A forward-looking camera hangs under the top plate of a robot's tower. Design the piece that joins them. Origin: on the plate's underside, directly above the rear ends of the camera's spacers; x forward, z up, mm.
- Plate: two M3 threads at x 11.5, y ±11, opening downwards.
- Camera: 14 g, 34 x 34, lens axis along x at z -33. Four spacers with M2.5 threads stand on 28 x 28 round that axis and end at x 0.
- The camera's lead leaves backwards near the lens axis, 3.5 thick.
- The lens looks through a fixed window, so the picture must not shake when the robot bumps into something at 4 g.
- The camera is fitted after this part, with small hand tools.
- Air with some ammonia passes through the tower.
- Yearly need: 60.

The two faces to be joined stand at a right angle, so one bend is enough. The bracket is cut by laser from 1.52 mm aluminium and anodised against the ammonia.

The foot is 20 long and points forward to reach the two threads. The leg hangs 52 down, 19 past the lens axis, and is 38 wide. That leaves 5 mm of metal beyond the camera's hole centres on the sides and below.

At 4 g the camera pulls with 0.55 N. A leg 33 long and 38 wide gives about 65 N/mm, so the leg's bending moves the lens by roughly 0.01 mm. The foot bends too, over the 12 mm between leg and screws, and adds about as much: roughly 0.02 mm in all.

A window of 14 x 10 on the axis lets the lead out backwards. The M2.5 screws come from behind through holes of 2.9, so the camera can go on after the foot is screwed up. The outer corners are rounded to 3 mm.

CAD program (OpenSCAD, mm):

```openscad
/* Camera bracket, drawn upside down: its foot lies on z = 0 and is screwed up against the tower plate, and its leg points to +z.
x = 0 is the leg's rear face, 1.52 behind the brief's origin. */

$fn = 96;

WALL = 2;
M3_CLEAR = 3.4;
TOWER_TOP = 274;
PLATE_T = 5;
PLATE_TOP = TOWER_TOP + PLATE_T;
CEILING = PLATE_TOP - WALL;
CAMERA_Z = 244;
CAMERA_HOLES = 28;
// the camera bracket
HANGER_W = 38;
HANGER_FOOT = 20;
HANGER_HOLES = [[13, -11], [13, 11]];
HANGER_WINDOW = [14, 10];
HANGER_DROP = CEILING - CAMERA_Z;
HANGER_L = HANGER_DROP + HANGER_W / 2;
STRAP_T = 1.52;
SHEET_CORNER = 3;
EPS = 0.01;

function arc(centre, r, from, to) =
    let (n = $fn / 4)
    [for (i = [0:n]) let (a = from + (to - from) * i / n) centre + r * [cos(a), sin(a)]];

// An L-shaped strip's section, bent at an inner radius of one thickness.
module bent_section(leg, foot, thickness) {
    centre = [2 * thickness, 2 * thickness];
    polygon(concat(
        [[0, leg]],
        arc(centre, 2 * thickness, 180, 270),
        [[foot, 0], [foot, thickness]],
        arc(centre, thickness, 270, 180),
        [[thickness, leg]]
    ));
}

// What rounding takes off the two corners at the far end of a sheet that runs along +x.
module corner_waste(length, width, r) {
    for (side = [0, 1])
        mirror([0, side])
            translate([length - r, width / 2 - r])
                difference() {
                    square(r + EPS);
                    circle(r);
                }
}

module camera_holes() {
    offset(r = 2)
        square([HANGER_WINDOW[0] - 4, HANGER_WINDOW[1] - 4], center = true);
    for (x = [-1, 1], y = [-1, 1])
        translate([x, y] * CAMERA_HOLES / 2)
            circle(1.45);
}

module through_sheet() {
    translate([0, 0, -EPS])
        linear_extrude(STRAP_T + 2 * EPS)
            children();
}

difference() {
    rotate([90, 0, 0])
        linear_extrude(HANGER_W, center = true)
            bent_section(HANGER_L, HANGER_FOOT, STRAP_T);

    // foot
    through_sheet() {
        corner_waste(HANGER_FOOT, HANGER_W, SHEET_CORNER);
        for (p = HANGER_HOLES)
            translate(p)
                circle(M3_CLEAR / 2);
    }

    // leg
    rotate([90, 0, 90])
        through_sheet() {
            rotate(90)
                corner_waste(HANGER_L, HANGER_W, SHEET_CORNER);
            translate([0, HANGER_DROP])
                camera_holes();
        }
}
```
